- Lies between a rigid beam and the back of the wrist and hand in an orthosis that holds the wrist raised.
- The beam's underside is 26 mm wide. From the forearm cuff's front face it runs 48 mm level, then rises 13 degrees for 54 mm, with a 30 mm radius at the bend.
- The beam leans on the hand: about 42 N in a full training grasp, before cord friction, up to 200 N if all fingers pull their hardest.
- Skin contact, indoors, an hour a day.
- Must be replaceable without tools.
- 50 needed each year.

The beam presses on thin skin over bone, so the pad covers its whole width and nearly all its length. It starts at the cuff's front face, follows the bend and ends 47 mm along the raised part, close to the tip. The load lands mostly near that end, so stopping at the bend would leave the hand against hard plastic.

Foam 8 mm thick follows the 30 mm radius without forming. A straight strip, 26 mm wide, is cut from sheet and stuck on with its own adhesive.

Spread evenly over the 26 × 47 mm on the raised part, 42 N is 0.034 MPa and 200 N is 0.16 MPa. But the load lands mostly near the end: if the pressure rises steadily from nothing at the bend, it is double there, 0.07 MPa and 0.33 MPa. The 200 N case will be uncomfortable if held. Comfort has to be tried on the wearer.

The model, in OpenSCAD:

```openscad
/*
Beam pad, as it lies under the beam.

The origin is on the cuff's axis at the cuff's rear face, x toward the fingers and z up.
The cuff's front face is at x = 33, the level part of the beam's underside at z = 44.
*/

$fn = 360;

CUFF_R = 50;
CUFF_WALL = 6;  // at the cuff's sides
CUFF_BORE_R = CUFF_R - CUFF_WALL;
CUFF_LENGTH = 33;
BEAM_WIDTH = 26;
BEAM_THICK = 10;
BEAM_TOP = CUFF_BORE_R + BEAM_THICK;
KNEE_X = 80;
KNEE_R = 30;
WRIST_ANGLE = 13;
PAD_THICK = 8;
PAD_END = 46;  // along the beam's raised part, from the bend in its top face; from the bend underneath it is 47
UNDER_KNEE = [KNEE_X + BEAM_THICK * tan(WRIST_ANGLE / 2), CUFF_BORE_R];

// A point of the beam's raised part, in side view: x along its top face from the bend, z square to that face.
function on_nose(x, z) = [
    KNEE_X + x * cos(WRIST_ANGLE) - z * sin(WRIST_ANGLE),
    BEAM_TOP + x * sin(WRIST_ANGLE) + z * cos(WRIST_ANGLE)
];

// The rounded knee, from the level part to the raised part.
function knee_arc(r) =
    let (
        centre = UNDER_KNEE + [-KNEE_R * tan(WRIST_ANGLE / 2), KNEE_R],
        steps = ceil($fn * WRIST_ANGLE / 360)
    )
    [for (i = [0 : steps])
        let (a = WRIST_ANGLE * i / steps)
        centre + r * [sin(a), -cos(a)]];

function reversed(points) = [for (i = [len(points) - 1 : -1 : 0]) points[i]];

module pad() {
    rotate([90, 0, 0])
        linear_extrude(height = BEAM_WIDTH, center = true)
            polygon(concat(
                [[CUFF_LENGTH, CUFF_BORE_R]],
                knee_arc(KNEE_R),
                [on_nose(PAD_END, -BEAM_THICK),
                 on_nose(PAD_END, -BEAM_THICK - PAD_THICK)],
                reversed(knee_arc(KNEE_R + PAD_THICK)),
                [[CUFF_LENGTH, CUFF_BORE_R - PAD_THICK]]
            ));
}

pad();
```
